- Four of these carry an electronics box above the instrument plate of a buoy, and clamp that plate down.
- Datum: top of the plate. The posts stand at (±102, ±35).
- Below: an M5 stud rises 12 mm through the plate.
- Above: the box's ears, 5 mm thick, each held by an M5 x 16 screw.
- Between plate and box, the highest thing is a hose whose top lies 75 mm above the plate.
- The box weighs about 0.8 kg with its contents; if the buoy lies on its side, that is 8 N sideways.
- Damp air under a cover.
- Quantity: 200 a year.

The post is a spacer and a nut at once, so hexagon bar suits it: a spanner on its flats draws the instrument plate down with no separate nut. It is faced to length and tapped at both ends.

A length of 80 mm puts the box 5 mm above the highest hose. Both ends have 14 mm of M5 thread in a 17 mm hole, enough for the 12 mm of stud below and the 11 mm of screw above.

Ten millimetres across flats leaves 2.5 mm of wall round the thread. With the buoy on its side each post carries 2 N, and even at the box's mid-height the bending stress stays below 3 MPa. Stiff metal is chosen because the clamping must not creep. The 6061 aluminium is anodised 15 µm against the damp.

The part in OpenSCAD (millimetres):

```openscad
// Post.

$fn = 96;

PITCH = [[3, 0.5], [4, 0.7], [5, 0.8], [6, 1], [8, 1.25], [12, 1.5]];
POST_FLATS = 10;
ROD_THREAD = 14;
ROD_DRILLED = 17;
POST_L = 80;
eps = 0.01;

module tapped_hole(d, deep, drilled) {
    translate([0, 0, -deep])
        cylinder(d = d, h = deep + eps);
    translate([0, 0, -drilled])
        cylinder(d = d - lookup(d, PITCH), h = drilled + eps);
}

module hexagon(flats, height) {
    cylinder(r = flats / 2 / cos(30), h = height, $fn = 6);
}

module rod(flats, length) {
    difference() {
        hexagon(flats, length);
        translate([0, 0, length])
            tapped_hole(5, ROD_THREAD, ROD_DRILLED);
        rotate([180, 0, 0])
            tapped_hole(5, ROD_THREAD, ROD_DRILLED);
    }
}

rod(POST_FLATS, POST_L);
```
